Design the lid that closes the back of a servo motor over its position sensor, 12,000 a year. Taking the rear shield's end face as zero, the sensor is 52.4 mm across and reaches 6 mm out of it on the shaft axis, and the turning shaft's end screw reaches just as far; the motor may end 9 mm behind that face. The face is 86 mm wide, 69 mm above y = 18, and below y = -24 narrows from 68 mm to 37 mm at y = -38; it runs from y = -43 to 45, and has M3 threads at (±30.7, 29.5), (±39.2, -9) and (0, -39.3); a 1 mm rubber gasket with a 72 mm opening lies on it and must be pressed to 0.8 mm, while the lid stays earthed to the shield's bare metal and keeps dust out.

Nothing loads this lid but its screws, so it is die cast in A380 and used as cast, with its screw holes cored and no machining.

- **Room for the sensor:** a dome 61 mm across with a 1.8 mm wall rises from a 3 mm plate. Its inner face lies 7.2 mm behind the shield, 1.2 mm clear of sensor and screw. Inside, the dome narrows from 58.4 mm at its mouth to 57 mm, round a sensor of 52.4.
- **Gasket squeeze and earth:** outboard of each screw stands a land 0.8 mm high and 7 mm wide. The lands touch bare metal, so they bond the lid and stop it at a squeeze of 20%, however hard the screws are driven.
- **Gasket's place:** a ring-shaped lip 2.4 mm deep, about 71 mm across, stands in the gasket's 72 mm opening and keeps it from sliding inward.
- **Edge:** the plate stays 0.7 mm inside the shield's outline, so casting scatter doesn't make it overhang.

The model, in CadQuery:

```python
"""Rear cover. z = 0 is the plate's inner face, 0.8 behind the shield's end face; z runs backward, away from the shield."""

import math
import cadquery as cq

DRAFT_IN = 3
M3_CLEAR = 3.4
GASKET_GAP = 0.4
HOUSING_HALF = 44.2
HOUSING_END = 109
RIB_HALF = 27.3
REAR_L = 32
REAR_DRAFT = 2
PEDESTAL_HALF, PEDESTAL_TOP, PEDESTAL_R, SHOULDER_Y = 35.8, 45, 3.5, 19.5
PEDESTAL_STOCK = 0.3
EAR_Y, EAR_SETBACK, EAR_TAPER = 14, 0.5, 1.8
BELLY = [(32.5, -RIB_HALF), (SHOULDER_Y, -38.5)]
BELLY_SLOPE = (BELLY[0][0] - BELLY[1][0]) / (BELLY[0][1] - BELLY[1][1])
ROOM_R = 36
MOTOR_L, COVER_T, COVER_INSET, COVER_WALL, DOME_R, COVER_LIP = 150, 3, 0.7, 1.8, 30.5, 2.4
COVER_GAP = 0.8
COVER_Z = HOUSING_END + REAR_L + COVER_GAP
COVER_SCREWS = [(30.7, 29.5), (-30.7, 29.5), (-39.2, -9), (0, -39.3), (39.2, -9)]
COVER_LAND_WAYS, COVER_LAND_W, COVER_LAND_FROM, COVER_LAND_TO = (0, 180, 180, 270, 0), 7, 1, 2.9  # outboard of each screw


def tan(degrees):
    return math.tan(math.radians(degrees))


def outline(corners):
    """A closed sketch through corners (x, y) or (x, y, radius)."""
    points = [c[:2] for c in (corners if area(corners) > 0 else corners[::-1])]
    sketch = cq.Sketch().polygon(points + points[:1])
    for x, y, *radius in corners:
        if radius and radius[0]:
            sketch = sketch.reset().vertices(cq.selectors.NearestToPointSelector((x, y, 0))).fillet(radius[0])
    return sketch.reset()


def area(corners):
    return sum(a[0] * b[1] - b[0] * a[1] for a, b in zip(corners, corners[1:] + corners[:1])) / 2


def both_sides(half):
    """The right half of an outline, completed about the y axis."""
    return half + [(-c[0], *c[1:]) for c in half[::-1]]


def inset(corners, by):
    """The same outline with every side moved inward, and its radii in step."""
    hand, moved = math.copysign(1, area(corners)), []
    for before, here, after in zip(corners[-1:] + corners[:-1], corners, corners[1:] + corners[:1]):
        a, b = (cq.Vector(q[0] - p[0], q[1] - p[1]).normalized() for p, q in ((before, here), (here, after)))
        shift = cq.Vector(-a.y - b.y, a.x + b.x) * (hand * by / (1 + a.dot(b)))
        radius = [max(r - by * hand * math.copysign(1, a.cross(b).z), 0.5) if r else 0 for r in here[2:]]
        moved.append((here[0] + shift.x, here[1] + shift.y, *radius))
    return moved


def turned(corners):
    """Revolves a profile of (r, z) corners about z."""
    return cq.Workplane("XZ").placeSketch(outline(corners)).revolve(360, (0, 0, 0), (0, 1, 0))


def drafted(corners, z_wide, z_narrow, degrees):
    """An outline at z_wide, narrowing by its draft toward z_narrow."""
    narrow = inset(corners, abs(z_narrow - z_wide) * tan(degrees))
    return (
        cq.Workplane("XY")
        .placeSketch(
            outline(corners).moved(cq.Location(cq.Vector(0, 0, z_wide))),
            outline(narrow).moved(cq.Location(cq.Vector(0, 0, z_narrow))),
        )
        .loft(ruled=True)
    )


def rear_outline(z, top=PEDESTAL_TOP + PEDESTAL_STOCK):
    """The rear shield's outside at z; its lower ears taper more than the rest."""
    top = top + REAR_L * tan(REAR_DRAFT)
    ear = cq.Vector(*BELLY[0]) + cq.Vector(BELLY_SLOPE, 1) * (EAR_TAPER * z / REAR_L)
    half = [(PEDESTAL_HALF, top, PEDESTAL_R), (PEDESTAL_HALF, SHOULDER_Y, 2.5), (HOUSING_HALF, SHOULDER_Y, 3), (HOUSING_HALF, -EAR_Y),
            (HOUSING_HALF - EAR_SETBACK * (ear.y + EAR_Y) / (EAR_Y - RIB_HALF), ear.y, 3), (ear.x, ear.y, 2), (*BELLY[1], 2), (SHOULDER_Y, -HOUSING_HALF, 2.5)]
    return inset(both_sides(half), z * tan(REAR_DRAFT))


COVER_LANDS = [cq.Location((x, y, 0), (0, 0, way)) for (x, y), way in zip(COVER_SCREWS, COVER_LAND_WAYS)]


def cover_outline():
    return inset(rear_outline(REAR_L, PEDESTAL_TOP - GASKET_GAP), COVER_INSET)


top = MOTOR_L - COVER_Z
lip_r = ROOM_R - 0.3
cover = (
    drafted(cover_outline(), 0, COVER_T, DRAFT_IN)
    .union(turned([(lip_r + 0.7, 0), (lip_r - 0.1, 0, 0.5), (lip_r - 0.2, -COVER_LIP), (lip_r - COVER_WALL, -COVER_LIP), (lip_r - COVER_WALL - 0.2, 0, 0.6), (lip_r - COVER_WALL - 1.2, 0), (lip_r - COVER_WALL - 1.2, 1), (lip_r + 0.7, 1)]))
    .union(turned([(0, 1), (DOME_R + 2, 1), (DOME_R + 2, COVER_T), (DOME_R + 0.3, COVER_T, 1), (DOME_R - 0.3, top, 3), (0, top)]))
    .cut(turned([(0, 0), (DOME_R - COVER_WALL + 0.5, 0), (DOME_R - COVER_WALL - 0.2, top - COVER_WALL, 1.2), (0, top - COVER_WALL)]))
)

# the lands bear on the shield's bare face: they earth the cover and set the gasket's squeeze
land = drafted([(x, side * COVER_LAND_W / 2, 0.5) for x, side in ((COVER_LAND_FROM, 1), (COVER_LAND_FROM, -1), (COVER_LAND_TO, -1), (COVER_LAND_TO, 1))], 0, -COVER_GAP, DRAFT_IN)
hole = turned([(0, COVER_T), (M3_CLEAR / 2 + 0.2, COVER_T), (M3_CLEAR / 2, 0), (M3_CLEAR / 2 + 0.1, -COVER_GAP), (0, -COVER_GAP)])
for place in COVER_LANDS:
    cover = cover.union(cq.Workplane(obj=land.val().moved(place)))
for place in COVER_LANDS:
    cover = cover.cut(cq.Workplane(obj=hole.val().moved(place)))

result = cover
```
